- Sits on top of the central rod of a diffusion pump. It holds down the spring that seats the jet stack, and carries a water-cooled cap above.
- Rod: upright, stainless steel 304, M10, threaded over its last 25 mm. Its end lies 24 mm below the cap's underside.
- Cap: 2 mm copper with a flat underside and a 6.6 mm hole on the axis, held by a stainless steel M5 × 10 screw from above. Its water tube leaves through two fixed ports in the pump's wall, so the cap's height must be set to suit them on each pump, and its direction is given.
- Spring: round the rod, 12.5 mm inside and 17.5 mm outside. Its upper end is 35 mm below the cap's underside. It pushes up with 128 N cold and 208 N hot.
- Vacuum and stray silicone oil vapour. Taken off at each cleaning.
- Build rate: 60 pumps a year.

This piece joins a rod to a cap and must also set the cap's height. A threaded pillar does both: each turn on the M10 rod moves it 1.5 mm, and since the cap's screw is on the axis, the pillar may stop at any angle. The cap cannot turn, because its tube is held in the ports, so tightening its screw locks the height.

I saw it 35 mm long from 17 mm hexagon bar, drill it through at 4.2 mm, open the lower end to 8.5 mm and tap it from both ends. The hexagon takes a spanner, and its lower face covers the 17.5 mm spring to within 0.25 mm at the flats.

The M10 thread is 16 mm deep. The rod uses 11 mm, which leaves enough to lower the cap by a turn. The M5 thread is 11 mm deep for the 8 mm of screw that come through the cap.

Stainless steel 304 needs no plating in the vacuum and does not rust while the pump stands open. The spring's 208 N is a light load for it. But the rod and the cap's screw are stainless too, and such threads can gall and seize when they are cleaned dry and screwed together again. Both threads need a vacuum-grade molybdenum disulphide lubricant at each assembly.

The part in FreeCAD (millimetres):

```python
"""Coupling. Screwed to the height at which the cold cap meets its ports; the cap's screw then keeps it from turning."""

import math

import FreeCAD as App
import Part
from FreeCAD import Vector

ROD_D = 10
COUPLING_L = 35
POST_M5 = 11
COUPLING = (17, COUPLING_L, ROD_D, 1.5, 16)


def hexagon(af, t, bore):
    r = af / 2 / math.cos(math.radians(30))
    points = [Vector(r * math.cos(math.radians(a)), r * math.sin(math.radians(a)), 0)
              for a in range(0, 360, 60)]
    face = Part.Face(Part.makePolygon(points + points[:1]))
    return face.extrude(Vector(0, 0, t)).cut(Part.makeCylinder(bore / 2, t))


def drilled(d, depth):
    """What a twist drill takes out, upward from z = 0."""
    tip = Part.makeCone(d / 2, 0, 0.3 * d, Vector(0, 0, depth))
    return Part.makeCylinder(d / 2, depth).fuse(tip)


def pillar(af, length, d, pitch, depth):
    """The large thread at z = 0, M5 at the other end."""
    body = hexagon(af, length, 4.2)
    body = body.cut(drilled(round(d - pitch, 1), depth + 3))
    body = body.cut(Part.makeCylinder(d / 2, depth))
    body = body.cut(Part.makeCylinder(2.5, POST_M5, Vector(0, 0, length - POST_M5)))
    return body.removeSplitter()


result = pillar(*COUPLING)
Part.show(result)
```
